The battery of a ward robot goes in and out from below, through a hatch of 184 × 244 mm in a 4 mm steel floor plate whose underside is 70 mm above the ground; this part shuts the hatch and carries the battery. The battery measures 180 mm along the hatch's short side, 230 mm along its long side and 110 mm in height, its base has to lie level with the plate's underside, and padded straps hold its top. From the hatch's centre, M4 threads lie at ±108 mm along the short side and ±85 mm along the long side; over door sills the battery presses down with up to 210 N, floors are wet-mopped, and 40 are needed a year.

One piece of 2 mm steel does it: laser cut, two bends, then zinc plated against mop water. The floor is 180 mm wide, and two strips of 25 mm reach out to 240 mm under the plate and carry the four screws.

Even if those strips alone bore the 210 N between screws 216 mm apart, each would see 52.5 × 63 = 3,300 N·mm on 16.7 mm³, or 198 MPa. That is below the steel's 235, and the floor between them shares the load.

At each end a lip rises to 20 mm and keeps the battery from sliding. The lips are 238 mm apart outside, which leaves 3 mm to the hatch at each end. Inside, 2 mm remain on each side of the battery, as much as the bend's inner radius, so its square lower edge sits flat on the floor and doesn't ride up the bend.

The part in CadQuery (millimetres):

```python
"""Battery tray. Shuts the hatch from below, with the battery standing on it.

The origin is under the hatch's centre, on the tray's underside; the plate's underside is at z = 2. x runs along the hatch's short side.
"""

import cadquery as cq

BATTERY = (180, 230, 110)
BATTERY_TRAY_T = 2
BATTERY_LIP = 20
STRAP_W = 25
STRAP_X = 108
EAR_Y = 85
CLEAR = {3: 3.4, 4: 4.5, 5: 5.5, 6: 6.6, 8: 9}

BATTERY_TRAY_L = BATTERY[1] + 4 * BATTERY_TRAY_T  # outside, over the lips
STRAP_END = STRAP_X + 12

t = BATTERY_TRAY_T

# Sheet bent up into two lips, to an inside radius of t
inside = (
    cq.Workplane("XY", origin=(0, 0, t))
    .box(BATTERY[0], BATTERY_TRAY_L - 2 * t, BATTERY_LIP, centered=(True, True, False))
    .edges("|X and <Z")
    .fillet(t)
)
tray = (
    cq.Workplane("XY")
    .box(BATTERY[0], BATTERY_TRAY_L, BATTERY_LIP, centered=(True, True, False))
    .edges("|X and <Z")
    .fillet(2 * t)
    .cut(inside)
)

# Ears with their screw holes
ears = (
    cq.Workplane("XY")
    .pushPoints([(0, -EAR_Y), (0, EAR_Y)])
    .rect(2 * STRAP_END, STRAP_W)
    .extrude(t)
    .edges("|Z")
    .fillet(3)
)
ear_holes = (
    cq.Workplane("XY")
    .rarray(2 * STRAP_X, 2 * EAR_Y, 2, 2)
    .circle(CLEAR[4] / 2)
    .extrude(t)
)

result = tray.union(ears.cut(ear_holes))
```
